When a mopping robot meets carpet, a small gear motor has to raise its mop carrier. This part sits on the motor's shaft and pushes up a flat shelf on the carrier. Distances are from the shaft's axis.

- Shaft: 3 mm, level, with a flat 1 mm from its axis. 6 mm of its length is free for this part.
- Shelf, glass-filled nylon: 4 mm above the axis when mopping. It may sink to 3 mm and must rise to 11 mm.
- Load: 8 N at the bottom, 13 N at the top.
- The motor gives 0.07 N m continuously and makes half a turn each way.
- The raised carrier must stay up with the motor off.
- The chassis floor lies 13 mm below the axis.
- Damp, no regular greasing.
- 400,000 are needed yearly.

The shelf needs 8 mm of stroke, from 3 to 11 mm. A round eccentric gives exactly that: 14 mm diameter, set 4 mm off the shaft. Before friction, its greatest torque is under 13 N × 4 mm = 0.052 N m; the motor's 0.07 leaves the rest for friction on the shelf.

At the top the load passes through the shaft's axis, so the carrier stays up without current. Turned downward, the disc reaches 11 mm and clears the floor by 2 mm.

Acetal slides on the nylon shelf without grease. The bore is D-shaped, 2.98 mm with its flat at 0.99 mm, so it presses onto the shaft and can't slip round.

A 5.6 mm hole through the thick side leaves about 2 mm of wall at the thinnest places. It cuts the thickest lump from 9.5 mm to 5.6 mm, but one of that size stays on each side, between bore and hole, and the rim may sink a little there. The rim's points that set the lowest and highest shelf lie over 2 mm walls, so the stroke doesn't suffer. The cam is 6 mm wide, the full free length of the shaft, and has the same section throughout, so a two-part tool makes it.

The model, in FreeCAD:

```python
"""Lift cam, at its lowest. The shaft's axis is Z, and up in the robot is +Y."""

import math
import FreeCAD as App
import Part
from FreeCAD import Vector

LIFT = 7
SINK = 1  # how much further the carrier can go down than the floor lets it, so that its springs press the pads
CAM_D = 14
CAM_THROW = (LIFT + SINK) / 2


def disc(centre, d, height):
    return Part.makeCylinder(d / 2, height, Vector(*centre, 0))


def d_bore(d, flat, height):
    """A round bore about the origin with a flat at y = flat."""
    r = d / 2
    x = math.sqrt(r**2 - flat**2)
    left, right = Vector(-x, flat, 0), Vector(x, flat, 0)
    arc = Part.Arc(left, Vector(0, -r, 0), right).toShape()
    line = Part.LineSegment(right, left).toShape()
    return Part.Face(Part.Wire([arc, line])).extrude(Vector(0, 0, height))


cam = disc((0, -CAM_THROW), CAM_D, 6)
cam = cam.cut(d_bore(2.98, 0.99, 6))
cam = cam.cut(disc((0, -6.2), 5.6, 6))

result = cam
Part.show(result)
```
